This part closes the tail of a small robot's hull, ties its two walls together and serves as the power panel. Positions are (x forward, z above the floor).

The walls are 138 mm apart inside. Their rear edges run from (-157, 39) to (-150, 90), and M3 screws come through each at (-147.8, 48.1) and (-143.1, 81.8). Flanges along the walls' tops have their undersides at z = 92.

It holds three units:
- a snap-in rocker switch, 21 x 15 mm outside, cut-out 19.4 x 13 mm in panels over 1.5 mm thick;
- an M12 fuse holder with a 15 mm cap, reaching 42 mm inward with its terminals;
- an M8 charging socket.

Two 25 mm motors lie across the hull inside, their axes at (-109.5, 49). Expect a 20 N push at the panel. We build 1,000 a year; it stays dry.

The walls' edges lean about 8 degrees, and the plate leans with them, so the tail is nearly flush. It is 2 mm 5052, laser-cut, with a flange bent at each side. The flanges have 4.2 mm holes for clinch nuts, and the screws go in from outside.

The three units sit in a row, 30 mm apart, which leaves 12 mm between the switch and the fuse cap for fingers. The row is high on the plate, at about 75 mm. From there the fuse holder's tail slopes down to about 65 mm at its lowest, still above the motors' tops at 61.5 mm.

A 20 N push at mid-span gives 20 x 130 / 4 = 650 N mm. Beside the switch and the two long slots 26 mm of height is left, and the stress there is at most 37 MPa. The round holes are 12.3 and 8.3 mm, 0.3 mm over their threads.

The model, in FreeCAD:

```python
"""Rear plate, drawn flat. The origin is on its outer face, at (-153, 65) in the robot; x runs to the robot's left, y up the plate, which leans 8 degrees forward, and z into the hull."""

import math

import FreeCAD as App
import Part
from FreeCAD import Vector

SIDES = (1, -1)
CLINCH_HOLE = 4.2
SHEET = 2
BEND_R = 2
FOLD = SHEET + BEND_R
HULL_Y = 71  # outer face of a side plate
INNER_Y = HULL_Y - SHEET
WEB_Y = INNER_Y - FOLD  # half width of a cross plate's flat
CROSS_FLANGE = 13.5
FLANGE_HOLE = 7.5  # from a cross plate's outer face, clear of the bend
FLANGE_CORNER = 2
SLOT = 3.4
REAR_LOW = -22
REAR_HIGH = 24
REAR_SCREWS = (18, -16)
REAR_SLOTS, REAR_SLOT_L = (-15, -8), 100
PANEL_PITCH, PANEL_UP = 30, 10  # switch, fuse and charge socket in a row
SWITCH_AT, FUSE_AT, CHARGE_AT = ((k * PANEL_PITCH, PANEL_UP) for k in (-1, 0, 1))
SWITCH_CUT, FUSE_HOLE, CHARGE_HOLE = (19.4, 13), 12.3, 8.3  # the 21 x 15 rocker switch's cut-out for sheet over 1.5 thick


def flange(side, start, length, high):
    """A bend of 90 degrees and its flange, on one side of the web. It runs along y from start and folds towards +z."""

    def point(x, z):
        return Vector(side * (WEB_Y + x), start, z)

    def bend(r):
        k = r * math.sqrt(0.5)
        return Part.Arc(point(0, FOLD - r), point(k, FOLD - k), point(r, FOLD)).toShape()

    profile = Part.Wire([
        bend(FOLD),
        Part.makeLine(point(FOLD, FOLD), point(FOLD, high)),
        Part.makeLine(point(FOLD, high), point(BEND_R, high)),
        Part.makeLine(point(BEND_R, high), point(BEND_R, FOLD)),
        bend(BEND_R),
        Part.makeLine(point(0, SHEET), point(0, 0)),
    ])
    fold = Part.Face(profile).extrude(Vector(0, length, 0))
    corners = [e for e in fold.Edges
               if abs(e.CenterOfMass.z - high) < 1e-4 and abs(e.Length - SHEET) < 1e-4]
    return fold.makeFillet(FLANGE_CORNER, corners)


def slot(along, slot_l):
    r = SLOT / 2
    x = slot_l / 2 - r
    outline = Part.Wire([
        Part.makeLine(Vector(-x, along - r, 0), Vector(x, along - r, 0)),
        Part.Arc(Vector(x, along - r, 0), Vector(x + r, along, 0), Vector(x, along + r, 0)).toShape(),
        Part.makeLine(Vector(x, along + r, 0), Vector(-x, along + r, 0)),
        Part.Arc(Vector(-x, along + r, 0), Vector(-x - r, along, 0), Vector(-x, along - r, 0)).toShape(),
    ])
    return Part.Face(outline).extrude(Vector(0, 0, SHEET))


def switch_cut():
    w, h = SWITCH_CUT
    x, y = SWITCH_AT
    block = Part.makeBox(w, h, SHEET, Vector(x - w / 2, y - h / 2, 0))
    return block.makeFillet(0.4, [e for e in block.Edges if abs(e.Length - SHEET) < 1e-4])


low = REAR_LOW
high = REAR_HIGH
screws = REAR_SCREWS

web = Part.makeBox(2 * WEB_Y, high - low, SHEET, Vector(-WEB_Y, low, 0))
plate = web.multiFuse([flange(s, low, high - low, CROSS_FLANGE) for s in SIDES]).removeSplitter()

cuts = [slot(along, REAR_SLOT_L) for along in REAR_SLOTS]
for (x, y), d in ((FUSE_AT, FUSE_HOLE), (CHARGE_AT, CHARGE_HOLE)):
    cuts.append(Part.makeCylinder(d / 2, SHEET, Vector(x, y, 0)))
cuts.append(switch_cut())
for along in screws:
    cuts.append(Part.makeCylinder(CLINCH_HOLE / 2, 2 * HULL_Y, Vector(-HULL_Y, along, FLANGE_HOLE), Vector(1, 0, 0)))

result = plate.cut(cuts)
Part.show(result)
```
